An optical sensor has to see whether a component sits in its nest. We need the small mount that holds the sensor on the nest's side.

The nest has a flat, 32 mm wide, 36 mm from its axis. Datum is the centre of an 8.5 mm hole in that flat, through which the sensor looks. Two M3 threads, 9 mm deep, lie 14.5 mm to one side of the datum along the nest, 4.5 mm left and right of the centre line. There are two kinds of nest, and the plate must suit both: on one the flat ends 11.5 mm beyond the datum, on the side away from the screws, and on the other it ends 10 mm beyond the screws.

The sensor has an M8 × 1 body with a lock nut 13 mm across. Its depth is set once, by hand. The only loads are its own 15 g, a cable and an occasional knock, say 20 N. Coolant and dust are absent. Please plan for 24 a year.

A small milled plate of 6061-T6 does the job, 19 × 29 mm and 5 mm thick, with 2 mm corner radii.

The sensor screws into an 8 mm hole at thread size. Five millimetres gives five turns of its fine thread, and the lock nut then fixes the depth. The nest's own hole is wider, so only this plate positions the sensor.

The two M3 screws sit 9 mm apart. Their heads sink 3 mm, which leaves 2 mm of metal under each and keeps them level with the face. With 6.5 mm counterbores, 2.5 mm remains between them.

The plate reaches 8 mm beyond the sensor's centre and 6.5 mm beyond the screws, so it stays on the flat at both ends. At 19 mm wide it also gives the 13 mm nut a full seat.

CAD program (FreeCAD, mm):

```python
"""Sensor plate. Its zero is the middle of its back, which lies on the nest's flat; z runs along the nest, and the brief's datum is at z = 6.5."""

import FreeCAD as App
import Part
from FreeCAD import Vector

FRONT = Vector(0, -1, 0)
BACK = Vector(0, 1, 0)
CLEARANCE = {3: 3.4, 4: 4.5, 5: 5.5, 6: 6.6, 8: 9, 10: 11}
COUNTERBORE = {3: 6.5, 4: 8, 5: 10, 6: 11, 8: 15, 10: 18}
TAG_W = 19
TAG_H = 29
TAG_T = 5
TAG_SCREWS = (4.5, 8)
TAG_SENSOR = 6.5


def drill(shape, d, points, way, depth):
    return shape.cut([Part.makeCylinder(d / 2, depth, p, way) for p in points])


def counterbore(shape, m, points, way, depth, sink=None):
    shape = drill(shape, CLEARANCE[m], points, way, depth)
    return drill(shape, COUNTERBORE[m], points, way, sink or m + 0.5)


plate = Part.makeBox(TAG_W, TAG_T, TAG_H, Vector(-TAG_W / 2, -TAG_T, -TAG_H / 2))
plate = plate.makeFillet(2, [e for e in plate.Edges if e.BoundBox.YLength > TAG_T / 2])
plate = drill(plate, 8, [Vector(0, 0, TAG_SENSOR)], FRONT, TAG_T)
plate = counterbore(plate, 3, [Vector(s * TAG_SCREWS[0], -TAG_T, -TAG_SCREWS[1]) for s in (-1, 1)], BACK, TAG_T, 3)

result = plate
Part.show(result)
```
